The sheet guard over a chain drive is screwed down along its outer edge only, so its inner corner at the end of the machine is loose. Something must hold that corner down. Sizes: x from the machine's centre line, y from its front face, z from the floor.

- The guard is 3 mm thick with its underside at z = 510, and begins at y = 8. Its corner hole is at x = 489, y = 25, for an M6 x 12 screw from above.
- A steel end plate has its back at y = 8. It is solid from x = 475 to 525 and rises above the guard.
- A side plate's inner face is at x = 513.
- A light sensor begins at y = 94, and must stay free.
- Someone may step on the corner: 1 kN.
- Two a year.

The end plate is right behind the hole, so a small bracket welded to its back is the shortest path for the load. I make it a flat block of S235, 36 x 40 x 8 mm, with its top at the guard's underside. It fills the corner from the side plate inward and ends at y = 48, well short of the sensor.

The 8 mm gives the M6 screw a full thread without a nut, which nobody could reach inside the guard. The guard lies on the whole block, so a foot can put 1 kN on its free edge, 40 mm from the weld: 40,000/384 = 104 N/mm², under half of the 235 at which S235 yields. That needs a weld at top and bottom: a fillet below alone, with a 4 mm throat, would be bent open at 40,000/96 = 417 N/mm². But the guard reaches right to the end plate, and a bead on top would hold it up. So the block's top edge there has a 4 mm bevel, which is filled and ground flush; a fillet with a 4 mm throat runs below. The thread lies off the block's centre, because the guard's hole sets its place. The blank is laser-cut, then bevelled and tapped.

CAD program (CadQuery, mm):

```python
"""Corner tab. The origin is the middle of its top face before bevelling; it lies at x = 495, y = 28, z = 510 in the machine."""

import cadquery as cq

WIDTH = 1050
SIDE_T = 12
INSIDE = WIDTH / 2 - SIDE_T
END_T = 8
CORNER_SCREW = (489, 25)
TAB_L, TAB_W, TAB_T = 36, 40, 8
WELD_BEVEL = 4  # along the end plate; it is filled and ground flush, so that the guard lies flat

TAB_X = INSIDE - TAB_L / 2
CORNER_TAB_HOLES = [(CORNER_SCREW[0] - TAB_X, CORNER_SCREW[1] - END_T - TAB_W / 2)]
d = 6

plate = (
    cq.Workplane("XY")
    .rect(TAB_L, TAB_W)
    .extrude(-TAB_T)
    .faces("<Y")
    .edges(">Z")
    .chamfer(WELD_BEVEL)
    .faces(">Z")
    .workplane(origin=(0, 0, 0))
    .pushPoints(CORNER_TAB_HOLES)
    .hole(d)
)

result = plate
```
